Inside a robot's hood, a collar on the lifting shaft sinks toward running belts. A sleeve must keep the two apart, so that nothing dropped in from above reaches the belts.
- Collar: 46 mm across, turning as it sinks. At the bottom it lands on a ring 46 mm across and 10 high, on the same floor as the sleeve.
- Foot: a round socket in a fixed cup, 52.2 mm across and 8 deep; the sleeve is bonded in.
- Hood: it narrows upward round the sleeve, to 56.4 mm inside at 100 mm above the socket's floor, and 51.5 mm at its ceiling, 132 mm up. The mouth in that ceiling is 49 mm.
- No load but a stray touch.
- 500 a year, dry indoor air.

The socket and the collar leave a ring only 3 mm wide to share between wall and running clearance. I give the wall 1 mm and the collar 2 mm all round. That makes a tube of 52 mm outside and 50 inside, with 0.1 mm round the foot for adhesive.

The bore is a little wider than the hood's 49 mm mouth. The sleeve's top edge therefore hides behind the rim, and the sinking collar cannot catch on it.

Length is a matter of the narrowing hood. At 116 mm the tube still has nearly 1 mm to the hood all round, and it ends 16 mm under the ceiling. Longer, it would soon touch.

Drawn 6063 tube needs only sawing to length, tumbling and anodising. It weighs about 50 g. The tube should be bonded on a mandrel, because a millimetre of lean at the top would use up the clearance.

The model, in build123d:

```python
"""Guard tube."""

from build123d import *

GUARD_D = 52
GUARD_WALL = 1
GUARD_H = 116
UP = (Align.CENTER, Align.CENTER, Align.MIN)
CENTRE = [(0, 0)]


def boss(d, z0, z1, at=CENTRE, mode=Mode.ADD):
    with Locations(*[(x, y, min(z0, z1)) for x, y in at]):
        Cylinder(d / 2, abs(z1 - z0), align=UP, mode=mode)


def bore(d, z0, z1, at=CENTRE):
    boss(d, z0, z1, at, Mode.SUBTRACT)


with BuildPart() as tube:
    boss(GUARD_D, 0, GUARD_H)
    bore(GUARD_D - 2 * GUARD_WALL, 0, GUARD_H)

result = tube.part
```
